- Five magnet rings hang on a fixed carrier inside the top of a turbopump's rotor. This part holds them there and keeps the safety bearing from dropping out.
- Heights are from the carrier's lower end.
- Carrier: stainless, thread M20 × 1, full from 0.8 to 6 mm.
- Lowest magnet: 29 mm outside, 21 mm bore, underside at 7.7. The rings repel one another along the axis; their push on the rotor is taken by the carrier's shoulder above.
- Safety bearing: 16 mm outside, from 0 to 5, pressed into the carrier. A 7.6 mm pin on the rotor runs through it.
- The rotor's cup spins round all this at 37,800 rpm: 30 mm bore, with an 11 mm collar up to −3.3. It can move 0.2 mm sideways.
- Dry high vacuum, no grease. The bearing is replaced in service.
- 600 a year.

One nut does both jobs: its upper face clamps the magnets, and a lip at its lower end reaches under the bearing. The lip's 14 mm opening overlaps the bearing's outer ring by 1 mm and leaves 3.2 mm round the pin. It stays 0.2 mm below the bearing, so the nut tightens on the magnets and not on the bearing.

It is turned from aluminium 7075-T6. A stainless nut on the carrier's stainless thread could seize without grease, and magnetic steel would disturb the rings' field.

At 28 mm outside it runs 1 mm clear of the spinning cup, five times the rotor's play, and its lower end stays 1.6 mm above the pin's collar. A relief of 20.4 mm bore above the lip lets the threading tool run out. The threads engage over 4.2 mm. Two flats, 26 mm across, lie at the lower end, where a spanner reaches them with the carrier on the bench.

CAD program (build123d, mm):

```python
"""Magnet nut."""

from collections import namedtuple
from math import dist
from build123d import *

EDGE_BREAK = 0.3  # on edges that a hand meets
Thread = namedtuple("Thread", "d pitch seal cord", defaults=(0, 1.5))  # seal, cord: its O-ring
M20F = Thread(20, 1)
NUT_H = 7.7
NUT_FLATS = (26, -2, 4.5)
UP = (Align.CENTER, Align.CENTER, Align.MIN)


def break_corners(section, corners):
    chamfer([v for v in section.vertices() if any(dist((v.X, v.Y), corner) < 0.01 for corner in corners)], EDGE_BREAK)


def half_section(*corners, broken=()):
    """The half section of a round piece, from (radius, z) corners."""
    with BuildSketch(Plane.XZ, mode=Mode.PRIVATE) as section:
        Polygon(*corners, align=None)
        if broken:
            break_corners(section, broken)
    return section.sketch.face()


def spanner_flats(across, z, height):
    with Locations((0, across / 2 + 5, z), (0, -across / 2 - 5, z)):
        Box(across, 10, height, align=UP, mode=Mode.SUBTRACT)


r = M20F.d / 2
with BuildPart() as nut:
    revolve(half_section((7, -1.7), (14, -1.7), (14, NUT_H), (r, NUT_H), (r, 1.8), (r + 0.2, 1.8), (r + 0.2, -0.2), (7, -0.2)))
    spanner_flats(*NUT_FLATS)

result = nut.part
```
